Bag handles slide on bare metal, so the middle bone of our prosthetic finger needs a grip cover that a technician can change by hand.

Measured from the bone's knuckle-side joint (x to the tip, z to the back), the bone is an oval tube: 12.4 mm wide and 10.9 high at x = 10, 11.4 by 9.9 at x = 20. A 4 mm hole crosses it from side to side at x = 14.5, z = 0. On the palm side, lugs reach to x = 8.8 at the bone's surface and a groove for a spring's leg lies open as far as x = 16.6; the cover should close most of it. A moving link runs lengthwise through the bone in a slot 2.3 mm wide, open on the back as far as x = 10.8 and on the palm side from x = 14.5 to the next joint; the cover must not rub on the link. The next joint's caps begin at x = 23.5, and when the finger curls, the tip folds in under the palm side. Fingers stand 21 mm apart.

Worst load is 667 N from a handle on the palm side. It gets sweat and soap. 200 a year.

A cover that is changed by hand should hold without glue. I mould a silicone sleeve 0.25 mm smaller all round than the bone and stretch it on. Two studs inside, 4.08 mm across, snap 0.55 mm deep into the 4 mm side holes and stop it from creeping along.

It is moulded 1.4 mm thick and stands about 1.35 mm off the bone once stretched, so the finger grows by only 2.7 mm in width. Under the handle, about 120 mm² of palm side, less some 25 mm² over the groove and the link's slot, carries 667 N, or 7 MPa, on a thin layer backed by metal. Over the groove and the slot nothing backs it, and at that pressure soft silicone is squeezed into both. The link passes as near as 0.7 mm to the bone's surface, so a loaded sleeve may rub on it or be cut at the slot's edges. This is still to be tried: hang 667 N on a finger, work it, and look inside the sleeve for marks. If there are any, strips of hard-rolled stainless steel, 0.3 mm thick, must be moulded in to bridge the gaps; over the 2.3 mm slot such a strip sees 0.75 x 7 x (2.3 / 0.3)² = 310 MPa, well within its strength.

On the palm side it starts at x = 9, just clear of the lugs, and covers most of the spring's groove. On the back it starts at x = 11.2, clear of the link's slot. Flaps on both sides reach back to x = 7.3. The far end stops at x = 21.2 and slants back toward the palm, to make room for the folding tip. Three grooves, 0.5 mm wide and 0.35 deep, cross the back and sides. The palm side stays smooth.

The part in build123d (millimetres):

```python
"""Middle band 105."""

import cmath
import math
from bisect import bisect
from collections import namedtuple
from functools import cache
from build123d import *

Size = namedtuple("Size", "mark first middle tip plate_end pivot_x heel_z button_length band_start ring_flap ring_end pad_length ports")
SIZE_105 = Size(105, 48, 28.5, 28.5, 23.6, 26.2, 3.9, 12.6, 23.4, 7.3, 21.2, 21, 3)
THROUGH = 20  # wider than any finger
STOP_X = 0.4
MIDDLE_ROWS = ((0, 7.5, -5.3, 6.3, 4.2), (4, 7.3, -5.6, 6, 3.4), (10, 6.2, -5.5, 5.4, 2.7), (20, 5.7, -5, 4.9, 2.5), (29, 5.5, -4.7, 4.8, 2.5))
RING_PORT_D = 4
RING_PORT_X = 14.5
RING_T = 1.15
GROOVE_W = 0.5
GROOVE_DEPTH = 0.35
RING_PITCH = 2.6
STRETCH, KEY_DEPTH, KEY_TIGHT = 0.25, 0.8, 0.08  # bores are moulded so much under the metal, and studs reach into its side holes
RING_START = 11.2
RING_PALM_X = 9


def polar(radius, angle):
    return cmath.rect(radius, math.radians(angle))


def xz(point):
    return point.real, point.imag


def blend(rows, x):
    """The row at x, on curves that pass through the given rows and never overshoot them."""
    k = min(max(bisect([row[0] for row in rows], x) - 1, 0), len(rows) - 2)

    def slope(i, column):
        rates = [(rows[j + 1][column] - rows[j][column]) / (rows[j + 1][0] - rows[j][0]) for j in (max(i - 1, 0), min(i, len(rows) - 2))]
        return 2 * rates[0] * rates[1] / sum(rates) if rates[0] * rates[1] > 0 else 0

    step = rows[k + 1][0] - rows[k][0]
    t = (x - rows[k][0]) / step
    return [(1 + 2 * t) * (1 - t) ** 2 * rows[k][c] + t * t * (3 - 2 * t) * rows[k + 1][c]
            + step * t * (1 - t) * ((1 - t) * slope(k, c) - t * slope(k + 1, c)) for c in range(1, len(rows[0]))]


def spaced(start, end, count):
    return [start + (end - start) * k / count for k in range(count + 1)]


def oval(angle, fullness):
    c, s = xz(polar(1, angle))
    reach = (abs(c) ** fullness + abs(s) ** fullness) ** (-1 / fullness)
    return reach * c, reach * s


def hoop(points):
    return Wire([Edge.make_spline(points, periodic=True, parameters=list(range(len(points) + 1)))])


def finger_section(x, half, palm, back, fullness, grow=0):
    ring = [oval(-90 + 15 * k, fullness) for k in range(24)]
    return hoop([Vector(x, (half + grow) * u, (back + palm) / 2 + ((back - palm) / 2 + grow) * v) for u, v in ring])


@cache
def finger_skin(rows, start, end, grow=0):
    return Solid.make_loft([finger_section(x, *blend(rows, x), grow) for x in spaced(start, end, round((end - start) / 2))])


def middle_skin(size, grow=0):
    return finger_skin(MIDDLE_ROWS, STOP_X, size.middle, grow)


def outline(*points):
    """A polygon of the side view."""
    corners = [xz(complex(point)) for point in points]
    if sum(a[0] * b[1] - a[1] * b[0] for a, b in zip(corners, corners[1:] + corners[:1])) < 0:
        corners.reverse()
    with BuildSketch() as sketch:
        Polygon(*corners, align=None)
    return sketch.sketch


def disc(centre, radius):
    with BuildSketch() as sketch:
        with Locations(xz(complex(centre))):
            Circle(radius)
    return sketch.sketch


def across(profile, width, y=0):
    """A profile of the side view, extruded about y."""
    with BuildPart() as prism:
        with BuildSketch(Plane.XZ.offset(-y - width / 2)):
            add(profile)
        extrude(amount=width)
    return prism.part


def beside(profile, gap, width=10):
    """The profile on both sides of a gap."""
    return [across(profile, width, side * (gap + width) / 2) for side in (1, -1)]


def groove(x, section):
    """What a rib of the mould keeps free round a grip."""
    with BuildPart() as rib:
        with Locations((x + GROOVE_W / 2, 0, 0)):
            Box(GROOVE_W, 30, 30)
        extrude(Face(section), GROOVE_W, dir=(1, 0, 0), mode=Mode.SUBTRACT)
    return rib.part


def ring_blank(size):
    end = size.ring_end
    with BuildPart() as band:
        add(finger_skin(MIDDLE_ROWS, 6, end + 1, RING_T))
        for x in [end - RING_PITCH * k + 0.4 for k in range(1, round((end - RING_START) / RING_PITCH))]:
            half, palm, back, fullness = blend(MIDDLE_ROWS, x)
            add(groove(x, finger_section(x, half, palm - 1, back, fullness, RING_T - GROOVE_DEPTH)), mode=Mode.SUBTRACT)
        add(across(outline(RING_START + 8j, RING_START + 3.5j, size.ring_flap + 0.5j, RING_PALM_X - 4j, RING_PALM_X - 8j, end - 3 - 8j, end, end + 8j), THROUGH), mode=Mode.INTERSECT)
    return band.part


def ring_core(size):
    return middle_skin(size, -STRETCH) - beside(disc(RING_PORT_X, (RING_PORT_D + KEY_TIGHT) / 2), 2 * (blend(MIDDLE_ROWS, RING_PORT_X)[0] - KEY_DEPTH))


size = SIZE_105

with BuildPart() as band:
    add(ring_blank(size))
    add(ring_core(size), mode=Mode.SUBTRACT)

result = band.part
```
